A cable chain hangs beside a printer's mast and feeds the moving head. Its fixed leg needs a backing that stops it from swinging. Distances are out from the plane of the mast's right face, back from the mast's rear face, and up from the floor.

- Three stays end in that plane, with M4 threads 62 mm back, at heights of 500, 1,160 and 1,598 mm.
- The chain is 37 mm wide and 15 mm thick, centred 73.5 mm back. Its near side is 4.5 mm out.
- Its fixed end takes two M3 screws, 64 and 83 mm back, at 1,524 mm. They pass through a packing piece 3 mm thick, which lies between the chain's end and the backing.
- Two leads and a fibre pass through above it, in grommets for 12 mm holes.
- The head sweeps past 28 mm out. Carriage covers leave a gap from 50 to 97 mm back.
- The load is the chain and its leads, about 1 kg.
- 200 a year.

A long, light backing with one side wall is an angle, so it is cut and folded from 1.5 mm aluminium. 5052-H32 takes a fold with an inside radius of one thickness.

The flat leg is 44 mm wide, from 52 to 96 mm back, and passes through the gap in the carriage covers. It leaves 3 mm behind the chain, enough for M4 button heads, which are 2.2 mm high, but not for cap heads of 4 mm. The folded leg stands 26 mm out, which covers the chain's full thickness and stays 2 mm short of the passing head. It runs 2.5 mm behind the chain and stops it from swinging that way.

The angle is 1,370 mm long, from 240 to 1,610 mm, so its top end reaches just past the upper stay's screw. All holes are laser-cut in the flat leg: three for the stays, two for the chain's end and three of 12 mm for the grommets. The long edges are brushed by hand before anodising.

CAD program (CadQuery, mm):

```python
"""Carrier guide.

The plane of the mast's right face is x = 15, and x points out from it. The mast's rear face is y = -150, and y points back. The floor is z = 0.
"""

import cadquery as cq

CLEARANCE = {3: 3.4, 4: 4.5, 5: 5.5}
PROFILE_T = 30
MAST_SIDE = PROFILE_T / 2
CARRIER_Z, CARRIER_T, CARRIER_W, CARRIER_Y = (240, 1610), 1.5, 26, (-98, -54)
STAY_Z = (500, 1160, 1598)
STAY_SCREW_Y = -88
CHAIN_PITCH = 20
CHAIN_LINKS = 67
CHAIN_Y = -76.5
BIGHT_Z = 172
ANCHOR_Z = BIGHT_Z + CHAIN_LINKS * CHAIN_PITCH
BRACKET_L = 24
LEAD_Y = (CHAIN_Y + 9.5, CHAIN_Y - 9.5)
LEAD_PORT_Z = 1565
FIBRE_PORT_Z = 1549
LEAD_PORT_D = 12

ANCHOR_SCREWS = [(y, ANCHOR_Z + BRACKET_L / 2) for y in LEAD_Y]
LEAD_PORTS = [*[(y, LEAD_PORT_Z) for y in LEAD_Y], (CHAIN_Y, FIBRE_PORT_Z)]

t, (front, rear), (low, high) = CARRIER_T, CARRIER_Y, CARRIER_Z

# A square fold, of inside radius t
guide = (
    cq.Workplane("XY", origin=(0, 0, low))
    .moveTo(MAST_SIDE, front)
    .lineTo(MAST_SIDE, rear - 2 * t)
    .tangentArcPoint((2 * t, 2 * t))
    .lineTo(MAST_SIDE + CARRIER_W, rear)
    .lineTo(MAST_SIDE + CARRIER_W, rear - t)
    .lineTo(MAST_SIDE + 2 * t, rear - t)
    .tangentArcPoint((-t, -t))
    .lineTo(MAST_SIDE + t, front)
    .close()
    .extrude(high - low)
)

guide = (
    guide.copyWorkplane(cq.Workplane("YZ", origin=(MAST_SIDE, 0, 0)))
    .pushPoints([(STAY_SCREW_Y, z) for z in STAY_Z])
    .circle(CLEARANCE[4] / 2)
    .cutBlind(t)
    .pushPoints(ANCHOR_SCREWS)
    .circle(CLEARANCE[3] / 2)
    .cutBlind(t)
    .pushPoints(LEAD_PORTS)
    .circle(LEAD_PORT_D / 2)
    .cutBlind(t)
)

result = guide
```
